- Front half of a robot's head cover; it carries the visor and three small lamps.
- Datum: the nod axis; distances forward and up.
- Head frame: a 4.8 mm flange whose front is 53 mm forward, with 3.4 mm holes 15 mm either side of the middle, 75 mm up. Screws come from behind.
- Camera on that flange: 66 × 22 mm, centre 100 mm up, front 75 mm forward.
- Visor: bonded on, with a collar 84 × 24 mm, round ends, round the camera's view.
- Rear half: starts 15.3 mm behind the axis, about 142 mm wide, crown 167 mm up.
- Lamps: 5 mm LEDs, one in the middle 125 mm up, one on each cheek 39.5 mm forward and 32 mm up.
- The head nods 20° back and 45° down over a soft neck sleeve. 40 a year.

No screw should show on a face, so it is held from behind. Two 8 mm posts run 32 mm from the frame's flange into the flat front, 1.2 mm past its back. Each has a 2.3 mm hole, 10 mm deep, for a tapping screw. They sit just below the camera and clear it by 10 mm.

The shell is 2.2 mm thick and printed in resin, then painted. Posts, curved skin and cut-back jaw come out in one piece without a mould.

The front is flat, 86 mm forward of the axis, so visor and camera look straight ahead. Its opening leaves the visor's collar 0.2 mm all round. Three 5.1 mm holes take the lamps, which are bonded from inside.

Styling lines are 0.8 mm deep and leave 1.4 mm of wall. The lower edge rises toward the rear, over the neck.

The part in build123d (millimetres):

```python
"""Face. It looks along -y, with z up; the nod axis runs along x at y = -7, z = 610."""

import math
from bisect import bisect
from functools import cache
from itertools import accumulate
from build123d import *

WALL = 2.2  # printed shells
GROOVE, GROOVE_DEPTH = 1.2, 0.8  # styling lines
HEAD_ROWS = [(550, 38, -86, 40, 2, 2.3), (582, 51, -98, 58, 1.9, 2.3), (622, 62, -101, 72, 1.9, 2.3), (662, 69, -101, 83, 2.1, 2.3), (696, 71, -98, 86, 2.4, 2.3), (777, 70, -95, 85, 2.5, 2.3)]
HEAD_TOP = (72, 1)
FACE_Y = -93
JAW_CUT = [(-130, 560), (-70, 565, 60), (10, 598), (120, 670), (120, 500), (-130, 500)]
HEAD_EYE = 710
EYE_W = 80
EYE_H = 20
COLLAR = 2
HEAD_SPLIT = 8
HEAD_FRAME_Y = (-60, 45)
HEAD_SCREW_X = 15
FACE_SCREW_Z = 685


def outline(corners):
    """A face through corners (u, v) or (u, v, radius)."""
    points, ends = [Vector(*c[:2]) for c in corners], []
    for k, corner in enumerate(corners):
        here = points[k]
        if len(corner) < 3 or not corner[2]:
            ends.append((here, None, here))
            continue
        back, on = (points[k - 1] - here).normalized(), (points[(k + 1) % len(points)] - here).normalized()
        half = math.radians(back.get_angle(on)) / 2
        run = corner[2] / math.tan(half)
        ends.append((here + back * run, here + (back + on).normalized() * (corner[2] / math.sin(half) - corner[2]), here + on * run))
    edges = []
    for (start, middle, end), following in zip(ends, ends[1:] + ends[:1]):
        edges += [Edge.make_three_point_arc(start, middle, end)] if middle else []
        edges += [Edge.make_line(end, following[0])] if (end - following[0]).length > 1e-6 else []
    face = Face(Wire(edges))
    return face if face.normal_at().Z > 0 else -face


def stroke(a, b, width):
    """A slot with round ends about the points a and b."""
    a, b = Vector(*a), Vector(*b)
    on = (b - a).normalized() * (width / 2)
    out = Vector(-on.Y, on.X)
    return [(p.X, p.Y, width / 2) for p in (a - on - out, b + on - out, b + on + out, a - on + out)]


def ribbon(line, width):
    """A strip of that width along an open line of corners."""
    points = [Vector(*c[:2]) for c in line]
    ways = [(b - a).normalized() for a, b in zip(points, points[1:])]
    sides = ([], [])
    for corner, point, a, b in zip(line, points, ways[:1] + ways, ways + ways[-1:]):
        for side, by in zip(sides, (width / 2, -width / 2)):
            moved = point + Vector(a.Y + b.Y, -a.X - b.X) * (by / (1 + a.dot(b)))
            side.append((moved.X, moved.Y, corner[2] + by * math.copysign(1, a.cross(b).Z) if len(corner) > 2 else 0))
    return sides[0] + sides[1][::-1]


def prism(shape, plane, start, end):
    face = shape if isinstance(shape, Face) else outline(shape)
    return Solid.extrude(plane.offset(start) * face, plane.z_dir * (end - start))


def along_x(shape, x0, x1):
    """An outline in (y, z), extruded."""
    return prism(shape, Plane.YZ, x0, x1)


def along_y(shape, y0, y1):
    """An outline in (x, z), extruded."""
    return prism(shape, Plane.XZ, -y1, -y0)


def block(x0, x1, y0, y1, z0, z1):
    return Solid.make_box(abs(x1 - x0), abs(y1 - y0), abs(z1 - z0), Plane((min(x0, x1), min(y0, y1), min(z0, z1))))


def join(*solids):
    add(list(solids), clean=False)


def remove(*solids):
    add(list(solids), mode=Mode.SUBTRACT, clean=False)


def keep(solid):
    add(solid, mode=Mode.INTERSECT, clean=False)


X = Vector(1, 0, 0)
Y = Vector(0, 1, 0)


def on_y(points, y):
    return [Vector(u, y, v) for u, v in points]


def rods(points, way, d, length):
    return [Solid.make_cylinder(d / 2, length, Plane(Vector(point), z_dir=way)) for point in points]


def drill(points, way, d, depth):
    remove(*rods(points, way, d, depth))


def cross_section(z, half, front, back, full_front, full_back):
    """A superellipse at height z, as a front and a rear spline."""
    middle, edges = (front + back) / 2, []
    for reach, power in ((back - middle, full_back), (front - middle, full_front)):
        fine = [(half * math.copysign(abs(math.cos(t)) ** (2 / power), math.cos(t)), middle + reach * (abs(math.sin(t)) ** (2 / power) if 0 < k < 240 else 0), z)
                for k, t in ((k, k * math.pi / 240) for k in range(241))]
        run = [0, *accumulate(map(math.dist, fine, fine[1:]))]
        spots = [(bisect(run, s := run[-1] * k / 12) - 1, s) for k in range(1, 12)]
        points = [fine[0], *(tuple(p + (q - p) * (s - run[i]) / (run[i + 1] - run[i]) for p, q in zip(fine[i], fine[i + 1])) for i, s in spots), fine[-1]]
        ways = [Vector(0, math.copysign(run[-1] / 12, way * reach), 0) for way in (1, -1)]
        edges.append(Edge.make_spline([Vector(p) for p in points], ways, parameters=list(range(13)), scale=False))
    return Wire(edges)


def closing(row, depth, taper):
    """Rows that close an end over depth: a barrel about x at taper 0, a dome at taper 1."""
    z, half, front, back, *full = row
    middle = (front + back) / 2
    return [(z + depth * (1 - math.sqrt(1 - f * f)), half * (1 - taper * (1 - f)), middle + (front - middle) * f, middle + (back - middle) * f, *full)
            for f in (0.12, 0.2, 0.3, 0.4, 0.5, 0.6, 0.7, 0.8, 0.87, 0.93, 0.97, 0.99, 1)]


def evenly(rows, pace):
    """Rows at steps that are even for pace, on curves through the given ones that never overshoot them."""
    steps = [math.hypot(b[0] - a[0], max(abs(v - u) for u, v in zip(a[1:4], b[1:4]))) for a, b in zip(pace, pace[1:])]
    rates = [[(v - u) / h for u, v in zip(a, b)] for a, b, h in zip(rows, rows[1:], steps)]
    slopes = [rates[0], *([2 * p * q / (p + q) if p * q > 0 else 0 for p, q in zip(a, b)] for a, b in zip(rates, rates[1:])), rates[-1]]
    out, count = [], min(max(round(sum(steps) / 18), 7), 32)
    for i in range(count):
        s, k = i * sum(steps) / (count - 1), 0
        while k < len(steps) - 1 and s > steps[k]:
            s, k = s - steps[k], k + 1
        t, h = s / steps[k], steps[k]
        out.append([(1 + 2 * t) * (1 - t) ** 2 * a + t * (1 - t) ** 2 * h * p + t * t * (3 - 2 * t) * b + t * t * (t - 1) * h * q
                    for a, b, p, q in zip(rows[k], rows[k + 1], slopes[k], slopes[k + 1])])
    return out


@cache
def lofted(rows):
    return Solid.make_loft([cross_section(*row) for row in rows])


def skin(rows, inset=0.0, start=None, end=None):
    """A smooth solid through rows. inset moves its surface inward (outward if negative); start and end, (depth, taper), close it."""
    def slope(k, i):
        a, b = rows[max(k - 1, 0)], rows[min(k + 1, len(rows) - 1)]
        return math.hypot(1, (b[i] - a[i]) / (b[0] - a[0]))

    def laid(by):
        out = [(r[0], r[1] - by * slope(k, 1), r[2] + by * slope(k, 2), r[3] - by * slope(k, 3), *r[4:]) for k, r in enumerate(rows)]
        for way, how in ((1, start), (-1, end)):
            first, *rest = out[::way]
            first = (first[0] + way * (by if how else -0.2 * (by > 0)), *first[1:])
            out = ((closing(first, way * (how[0] - by), how[1]) if how else [first]) + rest)[::way]
        return out

    return lofted(tuple(map(tuple, evenly(laid(inset), laid(0)))))


def styling_line(body, patch):
    return patch.cut(body(GROOVE_DEPTH))


@cache
def head_skin(inset=0.0):
    """An egg with a flat face."""
    return skin(HEAD_ROWS, inset, end=HEAD_TOP).cut(block(-90, 90, -130, FACE_Y + inset, 500, 800))


def both(points):
    """Points, each also mirrored in x."""
    return [(side * x, y) for x, y in points for side in (1, -1)]


def eye(z, more=COLLAR + 0.2):
    """The outline of a camera's bezel, grown; as it stands, a shell's opening for the collar."""
    return stroke((-(EYE_W - EYE_H) / 2, z), ((EYE_W - EYE_H) / 2, z), EYE_H + 2 * more)


def between(z0, z1, y0=-400, y1=400):
    return block(-400, 400, y0, y1, z0, z1)


CHEEK_LIGHT = ((-50, 630), (-43, 654))
BROW_LIGHT = ((0, 731), (0, 739))


def middle_of(strip):
    return [(a + b) / 2 for a, b in zip(*strip)]


@cache
def head_shell():
    return head_skin().cut(head_skin(WALL)).cut(along_x(JAW_CUT, -100, 100))


crown = along_x(ribbon([(-84, 720), (-66, 738, 40), (-30, 751, 80), (20, 753)], 2 * GROOVE), -100, 100)
jaw = along_x(ribbon([(-120, 577), (-80, 580, 40), (-46, 599, 24), (-27, 692, 40), (-10, 716)], GROOVE), -100, 100)
feet = on_y(both([(HEAD_SCREW_X, FACE_SCREW_Z)]), HEAD_FRAME_Y[0])
with BuildPart() as face:
    add(head_shell())
    keep(between(500, 800, -200, HEAD_SPLIT))
    remove(styling_line(head_skin, crown), styling_line(head_skin, jaw), along_y(eye(HEAD_EYE), -200, -50))
    join(*rods(feet, -Y, 8, HEAD_FRAME_Y[0] - FACE_Y - 1))
    drill(feet, -Y, 2.3, 10)
    drill([(-100, *middle_of(CHEEK_LIGHT))], X, 5.1, 200)
    drill(on_y([middle_of(BROW_LIGHT)], -40), -Y, 5.1, 100)

result = face.part
```
